In a robot joint's slipping brake, a wave spring with four crests presses with 107 N toward a flat steel disc, which turns a little whenever the brake catches a load. Something must lie between them so that the crests don't score the disc, and pass the force on over a ring; it sits loose in a round pocket of 60.4 mm, around a throat of 48 mm, and up to 0.5 mm of height can be spared. It runs dry, and 1,500 are needed a year.

The piece has to be hard, flat and thin, so I cut it by laser from 301 spring steel strip, which comes hard and needs no treatment afterward. There is nothing to bend or machine, but the laser's burr has to come off both edges, or it would score the disc.

At 0.3 mm it takes little of the height and leaves the rest to the spring's travel, which keeps the force steady as the brake wears. The outside is 60 mm, so it lies centred in the pocket with 0.2 mm of air all round.

The bore is 46 mm. That gives a face 7 mm wide, over which the 107 N make 107 / 1,166 mm² = 0.09 MPa on average. So thin a shim spreads the force only a little, though: under each of the four crests 27 N bear on a patch as long as the spring's strip is wide, 5 mm, and roughly 1 mm across, which makes about 5 MPa. That is still little for hard steel, so the disc can rub on that face without digging in. The disc, 2.5 mm thick and far stiffer, then evens the force out round the ring.

CAD program (OpenSCAD, mm):

```openscad
// Large brake shim.

$fn = 96;

SHIM = 0.3;
guide_r = 20;
disc_r = 30;
lining_bore = 2 * guide_r + 6;
eps = 0.01;

module ring(bore, outside, z0, z1) {
    translate([0, 0, z0])
        difference() {
            cylinder(d = outside, h = z1 - z0);
            translate([0, 0, -eps])
                cylinder(d = bore, h = z1 - z0 + 2 * eps);
        }
}

ring(lining_bore, 2 * disc_r, 0, SHIM);
```
